Two equal legs carry a navigation scanner above a vehicle's roof. Origin on the roof midway between the feet, y sideways, z up, mm.

Each leg is welded round a foot plate 109 long (fore and aft) × 28 wide, centred at y 171. At z 655 both legs carry one round head plate, 145 across. Scanner and head weigh 6 kg; allow for someone pushing the head with 300 N. Two aerials, 140 tall, stand between the legs at y ±112.

Up to three cables of at most 6 mm run down inside each leg, and a separate liner will close its inner side. Each leg's outside carries two lamps, centred 392 and 528 up its length, with M4 screws 84 apart lengthwise and a lead in the middle.

It is indoors and in plain view. 120 legs a year.

An open channel gives room for the cables and a flat outside for the lamps, so the leg is folded from 2 mm S235 and closed later by its liner. It is laser cut first, because the sides taper.

Leaning in at 11.5°, its outside runs from y 190 at the roof to 57 at the top, under the head plate. It is 36 mm thick and clears the aerials. Fore and aft it is 114 mm deep at the foot, to fit round the foot plate, and 78 mm at the head, where bending is least. The inner edges curve into an arch of R38 centred at z 566. Above it the two legs' flanges meet on the centreline and are welded.

A 300 N push gives each foot about 98 N m. On roughly 11,800 mm³ that is 8 MPa, so strength is ample.

Lamp screws go into clinch nuts in 5.4 mm holes, since 2 mm sheet holds too little thread. A 10 mm hole between them passes each lead.

CAD program (CadQuery, mm):

```python
"""Mast leg. A tapered channel. The flanges of the two legs meet above the arch."""

from math import cos, radians, sin, tan
import cadquery as cq

LEFT, RIGHT = 1, -1
SIDES = (RIGHT, LEFT)
CLINCH_HOLE = 5.4  # for a self-clinching nut M4
CABINET_TOP = 1072
MAST_TOP = 1727
MAST_LEAN = 11.5
MAST_FOOT_Y = 190
LEG_T = 36
ARCH_R = 38
MAST_SHEET = 2
MAST_EDGE_R = 6
MAST_DEPTH = (114, 78)
MAST_H = MAST_TOP - CABINET_TOP
LAMP_UP = (392, 528)
LAMP_SCREWS = 84


def polar(r, angle):
    return cq.Vector(r * cos(radians(angle)), r * sin(radians(angle)))


LEG_SLOPE, LEG_L = tan(radians(MAST_LEAN)), MAST_H / cos(radians(MAST_LEAN))
ARCH_Z = (MAST_FOOT_Y - LEG_T - ARCH_R / cos(radians(MAST_LEAN))) / LEG_SLOPE
LEG_FACE = cq.Plane(
    origin=(0, MAST_FOOT_Y, 0),
    xDir=(-1, 0, 0),
    normal=(0, cos(radians(MAST_LEAN)), sin(radians(MAST_LEAN))),
)  # outside of the left leg, y up along it


def archway():
    """The opening between the legs as seen from ahead."""
    shoulder = cq.Vector(0, ARCH_Z) + polar(ARCH_R, MAST_LEAN)
    heel = shoulder + polar(2 * MAST_H, MAST_LEAN - 90)
    top = cq.Workplane("YZ").center(0, ARCH_Z).circle(ARCH_R).extrude(MAST_FOOT_Y, both=True)
    return top.union(
        cq.Workplane("YZ")
        .polyline([(-heel.x, heel.y), (heel.x, heel.y), (shoulder.x, shoulder.y), (-shoulder.x, shoulder.y)])
        .close()
        .extrude(MAST_FOOT_Y, both=True)
    )


def leg_room(inset):
    """The tapered room inside the left leg's channel, with its open side running far inward."""
    half = lambda s: (MAST_DEPTH[0] + (MAST_DEPTH[1] - MAST_DEPTH[0]) * s / LEG_L) / 2 - inset
    return (
        cq.Workplane(LEG_FACE)
        .workplane(offset=-inset)
        .polyline([(way * half(s), s) for way, s in ((-1, -50), (1, -50), (1, LEG_L + 50), (-1, LEG_L + 50))])
        .close()
        .extrude(-MAST_FOOT_Y / 2)
        .faces(cq.selectors.DirectionMinMaxSelector(LEG_FACE.zDir))
        .edges()
        .filter(lambda e: e.Length() > LEG_L)
        .fillet(MAST_EDGE_R - inset)
    )


leg = (
    leg_room(0)
    .cut(leg_room(MAST_SHEET))
    .intersect(cq.Workplane("XY").box(2 * MAST_FOOT_Y, MAST_FOOT_Y, MAST_H, centered=(True, False, False)))
    .cut(archway())
)

# the ends of the web are cut square
for start, end in ((-LEG_T, MAST_EDGE_R * LEG_SLOPE), (LEG_L - 0.1, LEG_L + LEG_T)):
    leg = leg.cut(
        cq.Workplane(LEG_FACE)
        .workplane(offset=-MAST_EDGE_R)
        .center(0, start)
        .box(2 * MAST_FOOT_Y, end - start, MAST_EDGE_R + 1, centered=(True, False, False))
    )

leg = leg.cut(
    cq.Workplane(LEG_FACE)
    .pushPoints([(0, up + s * LAMP_SCREWS / 2) for up in LAMP_UP for s in SIDES])
    .circle(CLINCH_HOLE / 2)
    .extrude(-MAST_SHEET)
)
leg = leg.cut(
    cq.Workplane(LEG_FACE)
    .pushPoints([(0, up) for up in LAMP_UP])
    .circle(10 / 2)
    .extrude(-MAST_SHEET)
)

result = leg
```
